- Holds a magnetic ring on the cable tube of a robot joint, so that a chip can read the output's angle.
- Datum: the plane on which the ring's front face seats.
- Ring: bore 29.6, outside 44, 1.5 thick, glued on. The chip's face is 1.9 behind the datum, so nothing may stand above the ring.
- Tube: Ø27.24 from 1.4 in front of the datum to 1.2 behind it, and slimmer further back. In front of that it is Ø27.8, and this shoulder stops the carrier. The carrier comes on from behind.
- It must keep its angle on the tube, yet let the tube be pushed out forwards for service.
- In front, a hub's web spins with the rotor at up to 3,640 rpm, 1.9 from the datum; its wall round the ring is bored 45.2.
- Hardly any load. 1,500 pieces yearly.

The grip on the tube is the real question. A screw or key would be hard to reach in there, so I use a light press: a 27.2 bore on the 27.24 tube, over 2.6 mm of length. Both are held to a fine grade, since 0.04 of interference leaves little room for error. The load is only the ring's own inertia, and the tube can still be pushed out.

A collar, Ø36 × 1.4, backs the ring and sets its height. It stays 0.5 clear of the spinning web. Behind it a 29.56 pilot centres the ring with 0.04 of play for the glue. It rises 1.2, which is 0.3 below the ring's face, so the chip's gap stays free.

I turn it from aluminium bar. Bore and ring seat are cut in one chucking, because any runout between them becomes an angle error. Then it is parted off and faced.

The part in FreeCAD (millimetres):

```python
"""Output encoder carrier. z = 0 is the collar's front face, 1.4 in front of the datum; +z points to the rear."""

import FreeCAD as App
import Part
from FreeCAD import Vector

EDGE = 0.3
FINE = 0.2
PLAY = 0.04
OUTPUT_RING = (29.6, 30, 44)
COLLET_D, COLLET_BORE, COLLET_T, COLLET_L = 36, 27.2, 1.4, 2.6  # a light press: for service, the tube is pushed forward out of it
COLLET_OUT = [(COLLET_D, 0, FINE), (COLLET_D, COLLET_T), (OUTPUT_RING[0] - PLAY, COLLET_T), (OUTPUT_RING[0] - PLAY, COLLET_L, EDGE)]
COLLET_IN = [(COLLET_BORE, 0, 0.1), (COLLET_BORE, COLLET_L, FINE)]


def section(outside, inside):
    """Half section of a turned piece."""
    corners = [*outside, *inside[::-1]]
    points = [Vector(d / 2, 0, z) for d, z, *_ in corners]
    profile = []
    for i, (point, corner) in enumerate(zip(points, corners)):
        if len(corner) == 3:
            edge = corner[2]
            before = (points[i - 1] - point).normalize()
            after = (points[(i + 1) % len(points)] - point).normalize()
            profile += [point + before * edge, point + after * edge]
        else:
            profile.append(point)
    return Part.Face(Part.makePolygon(profile + [profile[0]]))


collet = section(COLLET_OUT, COLLET_IN).revolve(Vector(0, 0, 0), Vector(0, 0, 1), 360)

result = collet
Part.show(result)
```
